- The ceiling of a centrifuge's chamber, fixed under the lid's steel plate. It gives the air and the cleaning cloth a closed surface, and the gasket a face to seal on.
- Datum: spin axis and the plate's underside, in mm.
- Gasket: its soft lip stands up to 1 below the plate at radius 162, and should be bent by 1.5.
- View port: a clear disc, 26 across and 3 thick, to be held against the plate on the axis. The plate's sight hole is 18 wide.
- Fixing points: four 2.9 tapping screws come down through the plate at radius 119, every 90°, and reach 6.5 below it.
- Room: radius 172. More than 6 below the plate, only the chamber's opening inside the gasket is free, to radius 152. On the axis the rotor's knob, 44 across, comes up to 15 below the plate, and the button in it, 18 across, to 10 below.
- Air up to 20 K above the room, spilled sample, 70% ethanol.
- Yearly need: 3,000.

A round ceiling with a port seat and screw posts, 3,000 times a year, suits injection moulding. The material is PC-ABS V0 with an even 2.5 mm wall. How it stands repeated ethanol wiping is to be tested.

- The disc has a radius of 168 mm, 6 mm past the gasket's lip. Its lower face lies 2.5 mm under the plate, which bends the lip by the 1.5 mm asked for.
- The screws reach 6.5 mm down, more than the wall is thick. So a hollow ring bulges 11.5 mm downward between radii 98 and 140 mm, and the posts stand inside it. The pilot holes end blind, and no screw reaches the chamber.
- The same ring stiffens the disc, whose edge lies 49 mm outside the screws. Its flanks slope by about 49°, so it leaves the mould easily and can be wiped.
- In the centre a 3 mm deep pocket takes the port. A ledge with an 18 mm opening holds it up by 4 mm all round.

The part in CadQuery (millimetres):

```python
"""Air guide."""

from math import cos, radians, sin
import cadquery as cq


def polar(r, angle):
    return r * cos(radians(angle)), r * sin(radians(angle))


GUIDE_R, GUIDE_T, GUIDE_DEPTH, GUIDE_RING = 168, 2.5, 11.5, (98, 108, 130, 140)
GUIDE_SCREWS = [polar(119, a) for a in range(45, 360, 90)]
PORT_D, PORT_T, SIGHT_D = 26, 3, 18


def outline(points):
    """A face through corners (u, v) or (u, v, radius)."""
    corners = [p[:2] for p in points]
    s = cq.Sketch().polygon(corners + corners[:1])
    for u, v, r in (p for p in points if len(p) == 3):
        s = s.reset().vertices(cq.selectors.NearestToPointSelector((u, v, 0))).fillet(r)
    return s.reset()


def turned(profile):
    return cq.Workplane("XZ").placeSketch(outline(profile)).revolve(360, (0, 0, 0), (0, 1, 0))


def guide_face(up):
    """The air guide's lower face (up = 0) or its upper one, from the port outward."""
    a, b, c, d = GUIDE_RING
    k, z = 0.45 * up, up - GUIDE_T
    return [
        (PORT_D / 2 + 2.6 - up, z - PORT_T),
        (PORT_D / 2 + 2.7 - up, z),
        (a + k, z, 4),
        (b + k, z - GUIDE_DEPTH, 5 - up),
        (c - k, z - GUIDE_DEPTH, 5 - up),
        (d - k, z, 4),
        (GUIDE_R, z),
    ]


def screw_cones(bottom, top, height):
    """Cones hanging down from z = 0 at the guide's screws."""
    cone = cq.Solid.makeCone(bottom, top, height, cq.Vector(0, 0, -height))
    return cq.Workplane("XY").pushPoints(GUIDE_SCREWS).eachpoint(lambda loc: cone.moved(loc))


result = (
    turned([
        (SIGHT_D / 2, -PORT_T),
        (SIGHT_D / 2, -PORT_T - GUIDE_T),
        *guide_face(0),
        *guide_face(GUIDE_T)[::-1],
    ])
    .union(screw_cones(3.3, 3, GUIDE_DEPTH + 1))
    .cut(screw_cones(1.05, 1.15, GUIDE_DEPTH))
)
```
